This is the last gear and the output shaft of a steering servo: it turns 100° each way, delivers 0.88 N·m at stall and takes 44 N sideways from a 25-tooth, 5.9 mm horn with an M3 screw. Heights run from its underside: an 11-tooth, module 0.5 pinion drives it 3:1 at 11.2 mm centres; a 5 × 9 × 2.5 mm ball bearing supports it from height 0 and a 6 × 10 × 2.5 mm one from 7.9; a potentiometer's 3 mm shaft, with flats 1.8 mm apart, rises on the axis to 5.1; and the shaft ends at 16. On the pinion's axis a 15.3 mm wheel turns between heights 5.05 and 7.33, the cover's wall is 8.9 mm from the shaft's axis, and a 2 mm stop pin must stand up from the gear at 6.1 mm radius, loaded with 144 N; the yearly need is 100,000.

Gear and shaft are one piece of brass C360, turned from bar, since a joint between them would have to carry the full 0.88 N·m. The spline and the 33 teeth are hobbed. The spline ends against the wider shaft, where a broach could not run through; an 18 mm hob runs out over 2.3 mm, within the 2.4 mm between spline and upper bearing. The tooth load is 0.88 / 0.0084 = 105 N, and a 4.5 mm face keeps the roots near 170 MPa. Tips are turned to 17.4 mm, which leaves about 0.2 mm to the cover.

The lower bearing goes inside the gear, in an 8.994 mm recess that grips its outer ring. This saves height and puts the support inside the ring of teeth. The shaft is 5.99 mm, so the upper bearing slides on.

Between gear and bearing, the neck is 6.7 mm and passes the neighbouring wheel with 0.19 mm to spare. A 1.81 mm slot takes the potentiometer's flats with almost no play. The M3 hole comes down from the top and stops more than 2 mm above that slot. At the spline's root, stall torque gives about 32 MPa of shear.

The part in CadQuery (millimetres):

```python
"""Output gear."""

import math
import cadquery as cq

MESH_4 = (0.5, 11, 33, 11.2, 0.04)
PRESSURE_ANGLE = 20
PINION_SHIFT = 0.4
WHEEL_D_MAX = 17.4  # the output gear's tips are turned down to clear the cover


def involute(angle):
    return math.tan(angle) - angle


def wheel_cut(mesh):
    """Module, teeth, shift and backlash. The wheel takes the shift that the centre distance leaves."""
    module, pinion_teeth, wheel_teeth, distance, backlash = mesh
    alpha, mean_teeth = math.radians(PRESSURE_ANGLE), (pinion_teeth + wheel_teeth) / 2
    working = math.acos(module * mean_teeth * math.cos(alpha) / distance)
    return module, wheel_teeth, round((involute(working) - involute(alpha)) * mean_teeth / math.tan(alpha) - PINION_SHIFT, 2), backlash


def tip_d(cut):
    return min(cut[0] * (cut[1] + 2 + 2 * cut[2]), WHEEL_D_MAX)


LEAD_IN, FINE_LEAD_IN = 0.3, 0.15  # the finer one where the wall or the length has no room for more
OUTPUT_Z, OUTPUT_FACE, HEIGHT = 27, 4.5, 43
SPLINE_TEETH, SPLINE_D, SPLINE_ROOT_D, SPLINE_L, SPLINE_CHAMFER = 25, 5.9, 5.4, 3.2, 0.3  # 25T servo horn spline
SPLINE_LAND = 0.1  # at tip and root: a 90 degree V serration, with tooth and gap alike at half depth
HORN_THREAD, HORN_THREAD_L, HORN_DRILL, HORN_DRILL_L = 3, 6, 2.5, 7.6  # M3 x 6 horn screw
UPPER_BEARING, UPPER_BEARING_Z = (6, 10, 2.5), 34.9  # open MR106: bore, outside, width
LOWER_BEARING = (5, 9, 2.5)  # open MR95
BRASS_GRIP = 0.006
SHAFT_SLIP = 0.01
SHAFT_D, RECESS_D = UPPER_BEARING[0] - SHAFT_SLIP, LOWER_BEARING[1] - BRASS_GRIP
OUTPUT_END_PLAY = 0.15
NECK_TOP = UPPER_BEARING_Z - OUTPUT_END_PLAY
RING_T = 0.5
RELIEF_H = 0.3
NECK_D, SLOT_L, SLOT_W, SLOT_DEPTH = 6.7, 4.4, 1.81, 2.6
STOP_R = 6.1
STOP_PIN_D = 2


def slope(height, angle):
    return height * math.tan(math.radians(angle))


def level(z):
    return cq.Workplane("XY", origin=(0, 0, z))


def teeth(z, cut):
    """Involute teeth at height z, the first one on +X."""
    module, count, shift, backlash = cut
    pitch_r, alpha = module * count / 2, math.radians(PRESSURE_ANGLE)
    base_r, tip_r, root_r = pitch_r * math.cos(alpha), tip_d(cut) / 2, pitch_r - module * (1.25 - shift)
    thick = module * (math.pi / 2 + 2 * shift * math.tan(alpha)) - backlash

    def flank(r, tooth, side):
        roll = math.acos(min(base_r / r, 1))
        a = 2 * math.pi * tooth / count + side * (thick / 2 / pitch_r + involute(alpha) - involute(roll))
        return r * math.cos(a), r * math.sin(a)

    middle_r = (base_r + tip_r) / 2
    plan = level(z).moveTo(*flank(root_r, 0, -1))
    for k in range(count):
        plan = (
            plan.lineTo(*flank(base_r, k, -1))
            .threePointArc(flank(middle_r, k, -1), flank(tip_r, k, -1))
            .threePointArc(flank(tip_r, k, 0), flank(tip_r, k, 1))
            .threePointArc(flank(middle_r, k, 1), flank(base_r, k, 1))
            .lineTo(*flank(root_r, k, 1))
            .threePointArc(flank(root_r, k + 0.5, 0), flank(root_r, k + 1, -1))
        )
    return plan.close()


def turned(points):
    """A turned piece, from the (radius, z) points of its half section."""
    return cq.Workplane("XZ").polyline(points).close().revolve(360, (0, 0, 0), (0, 1, 0))


OUTPUT_L = HEIGHT - OUTPUT_Z
RECESS_DEPTH = LOWER_BEARING[2] + RELIEF_H


def serration():
    """The corners of the spline's section: straight flanks, with a land at each tip and root."""
    pitch, corners = 360 / SPLINE_TEETH, []
    tip, root = (math.degrees(SPLINE_LAND / d) for d in (SPLINE_D, SPLINE_ROOT_D))
    for k in range(SPLINE_TEETH):
        for d, angle in ((SPLINE_ROOT_D, root - pitch / 2), (SPLINE_D, -tip), (SPLINE_D, tip), (SPLINE_ROOT_D, pitch / 2 - root)):
            a = math.radians(k * pitch + angle)
            corners.append((d / 2 * math.cos(a), d / 2 * math.sin(a)))
    return corners


seat_z, spline_z = NECK_TOP - OUTPUT_Z, OUTPUT_L - SPLINE_L
shaft_r, spline_r, recess_r = SHAFT_D / 2, SPLINE_D / 2, RECESS_D / 2
drill_r, drill_z, relief_r = HORN_DRILL / 2, OUTPUT_L - HORN_DRILL_L, LOWER_BEARING[1] / 2 - RING_T

gear = teeth(0, wheel_cut(MESH_4)).extrude(OUTPUT_FACE)
gear = gear.union(level(OUTPUT_FACE).circle(NECK_D / 2).extrude(seat_z - OUTPUT_FACE))
gear = gear.union(turned([(0, seat_z), (shaft_r, seat_z), (shaft_r, spline_z - LEAD_IN), (spline_r + 0.01, spline_z), (0, spline_z)]))
gear = gear.union(level(spline_z).polyline(serration()).close().extrude(SPLINE_L))
gear = gear.cut(turned([(spline_r - SPLINE_CHAMFER, OUTPUT_L), (shaft_r, OUTPUT_L), (shaft_r, OUTPUT_L - SPLINE_CHAMFER - shaft_r + spline_r)]))
# Tapped hole for the horn screw
gear = gear.cut(turned([(0, OUTPUT_L), (HORN_THREAD / 2 + 0.1, OUTPUT_L), (HORN_THREAD / 2, OUTPUT_L - 0.1), (HORN_THREAD / 2, OUTPUT_L - HORN_THREAD_L),
                        (drill_r, OUTPUT_L - HORN_THREAD_L), (drill_r, drill_z), (0, drill_z - slope(drill_r, 31))]))
# Seat of the lower bearing, slot for the potentiometer's shaft, hole for the stop pin
gear = gear.cut(turned([(0, 0), (recess_r + FINE_LEAD_IN, 0), (recess_r, FINE_LEAD_IN), (recess_r, LOWER_BEARING[2]), (relief_r, LOWER_BEARING[2]),
                        (relief_r, RECESS_DEPTH), (0, RECESS_DEPTH)]))
gear = gear.cut(level(RECESS_DEPTH).slot2D(SLOT_L, SLOT_W).extrude(SLOT_DEPTH))
gear = gear.cut(level(0).center(STOP_R, 0).circle(STOP_PIN_D / 2).extrude(OUTPUT_FACE))

result = gear
```
